Four tubular legs carry a drone's skids, batteries and payload. This part joins one leg to the flat underside of the hub.

The datum is the point where the leg's axis meets that underside; outward is positive.
- Leg: 22 mm tube, leaning 22° outward toward the ground. Its end lies 12 mm from the datum along its axis, and it has a cross hole for an M3 bolt, running fore and aft, at 26 mm.
- Hub plate: 2 mm thick, with 4.5 mm holes at 22 mm outward, and at 22 mm inward, 9 mm to either side. An M3 screw head, 5.7 mm across and 1.65 mm high, stands under it at 18.8 mm outward, 11.5 mm to one side; which side depends on the leg. The part must clear it.
- Landing: 454 N upward at the skid, 219 mm outward.
- Flight: about 160 N pulling the leg out. No rattle is allowed.
- 600 a year.

The joint has to turn a 22° tube into a flat seat and grip it without play. I mill it from 6061: outline and bore along the leg's axis, then the slanted top with the part tilted.

The bore is 22.1 mm and 36 mm deep. The leg stands on its floor, so landings push on solid metal. Against pull-out, a 1.5 mm slit and a cross-cut free a 15 mm collar at the mouth, which an M4 screw through a side lug closes onto the tube. Without the cross-cut the screw would have to bend the whole wall. An M3 cross bolt is the second hold.

A foot reaches 30 mm inward along the plate to carry the two inner screws. In the hard landing the part tips about its outer edge and loads each of them with about 0.8 kN, which M4 takes. The threaded holes are 9.5 mm deep. The wall round the bore is about 4 mm. The hollow between body and lug clears the plate's M3 screw head by about 1 mm, on either side.

The model, in FreeCAD:

```python
"""Leg bracket."""

import math

import FreeCAD as App
import Part
from FreeCAD import Vector

CLEAR = {3: 3.4, 4: 4.5, 5: 5.5}
LEAD_IN = 0.4
FORK_TAP = 9.5
SLIT = 1.5
SLIT_SAW = 50
SPLAY = 22
BRACKET_W, BRACKET_H, BRACKET_CORNER, BRACKET_FLOOR, BRACKET_BORE = 30, 48, 10, 12, 22.1
BRACKET_LUG, BRACKET_LUG_W, BRACKET_BLEND, BRACKET_FOOT, BRACKET_STEP = 29, 14, 6.5, -28, -8
BRACKET_SCREWS = ((22, 0), (-22, 9), (-22, -9))
BRACKET_PINCH, BRACKET_BOLT_Z, BRACKET_SAW = (23, -41), -26, (20, -55)
BRACKET_COLLAR = 15  # a cross-cut as deep as the axis frees this much of the mouth, which its screw closes on the leg at 1.2 N m
BOLT_HOLE = 3.2

SLANT = App.Placement(Vector(0, 0, 0), App.Rotation(Vector(0, 1, 0), SPLAY))


def bracket_holes():
    """The bracket's z runs up the leg; these places lie on its slanted top, facing out of it."""
    return [SLANT * App.Placement(Vector(x, y, 0), App.Rotation()) for x, y in BRACKET_SCREWS]


def bracket_section(foot):
    def line(x1, y1, x2, y2):
        return Part.makeLine(Vector(x1, y1, 0), Vector(x2, y2, 0))

    def arc(radius, x, y, start, end):
        return Part.makeCircle(radius, Vector(x, y, 0), Vector(0, 0, 1), start, end)

    side = BRACKET_W / 2
    lug_side = BRACKET_LUG_W / 2
    corner = side - BRACKET_CORNER

    # the blend touches the lug's side and the rounded corner of the body
    blend_y = lug_side + BRACKET_BLEND
    blend_x = corner + math.sqrt((BRACKET_CORNER + BRACKET_BLEND) ** 2 - (blend_y - corner) ** 2)
    angle = math.degrees(math.atan2(blend_y - corner, blend_x - corner))

    # half of the outline, from the lug round to the back
    half = [
        line(BRACKET_LUG, 0, BRACKET_LUG, lug_side - 2),
        arc(2, BRACKET_LUG - 2, lug_side - 2, 0, 90),
        line(BRACKET_LUG - 2, lug_side, blend_x, lug_side),
        arc(BRACKET_BLEND, blend_x, blend_y, 180 + angle, 270),
        arc(BRACKET_CORNER, corner, corner, angle, 90),
    ]
    back, radius = (BRACKET_FOOT, 3) if foot else (-side, BRACKET_CORNER)
    half += [
        line(corner, side, back + radius, side),
        arc(radius, back + radius, side - radius, 90, 180),
        line(back, side - radius, back, 0),
    ]
    other = [edge.mirror(Vector(0, 0, 0), Vector(0, 1, 0)) for edge in reversed(half)]
    return Part.Face(Part.Wire(half + other))


lower = bracket_section(False).translated(Vector(0, 0, -BRACKET_H))
lower = lower.extrude(Vector(0, 0, BRACKET_H + BRACKET_STEP))
upper = bracket_section(True).translated(Vector(0, 0, BRACKET_STEP))
upper = upper.extrude(Vector(0, 0, BRACKET_H))
bracket = lower.fuse(upper).removeSplitter()

# slanted top
above = Part.makeBox(200, 200, 100, Vector(-100, -100, 0))
bracket = bracket.cut(above.transformed(SLANT.toMatrix()))

# bore for the leg, with its lead-in
mouth = Vector(0, 0, -BRACKET_H)
lead_in = BRACKET_BORE / 2 + LEAD_IN
bracket = bracket.cut(Part.makeCylinder(BRACKET_BORE / 2, BRACKET_H - BRACKET_FLOOR, mouth))
bracket = bracket.cut(Part.makeCone(lead_in, 0, lead_in, mouth))

# saw slit and cross-cut
saw = Part.makeCylinder(SLIT_SAW / 2, SLIT)
saw.Placement = App.Placement(
    Vector(BRACKET_SAW[0], SLIT / 2, BRACKET_SAW[1]), App.Rotation(Vector(1, 0, 0), 90)
)
bracket = bracket.cut(saw)
bracket = bracket.cut(
    Part.makeBox(BRACKET_W, 2 * BRACKET_W, SLIT, Vector(0, -BRACKET_W, BRACKET_COLLAR - BRACKET_H))
)

# screws in the slanted top
for place in bracket_holes():
    hole = Part.makeCylinder(4 / 2, FORK_TAP, Vector(0, 0, -FORK_TAP))
    bracket = bracket.cut(hole.transformed(place.toMatrix()))

# pinch screw: clearance on one side of the slit, thread on the other
pinch = Vector(BRACKET_PINCH[0], 0, BRACKET_PINCH[1])
bracket = bracket.cut(Part.makeCylinder(CLEAR[4] / 2, BRACKET_LUG_W / 2, pinch, Vector(0, -1, 0)))
bracket = bracket.cut(Part.makeCylinder(4 / 2, BRACKET_LUG_W / 2, pinch, Vector(0, 1, 0)))

# cross bolt
bracket = bracket.cut(
    Part.makeCylinder(BOLT_HOLE / 2, 2 * BRACKET_W, Vector(0, -BRACKET_W, BRACKET_BOLT_Z), Vector(0, 1, 0))
)

result = bracket.removeSplitter()
Part.show(result)
```
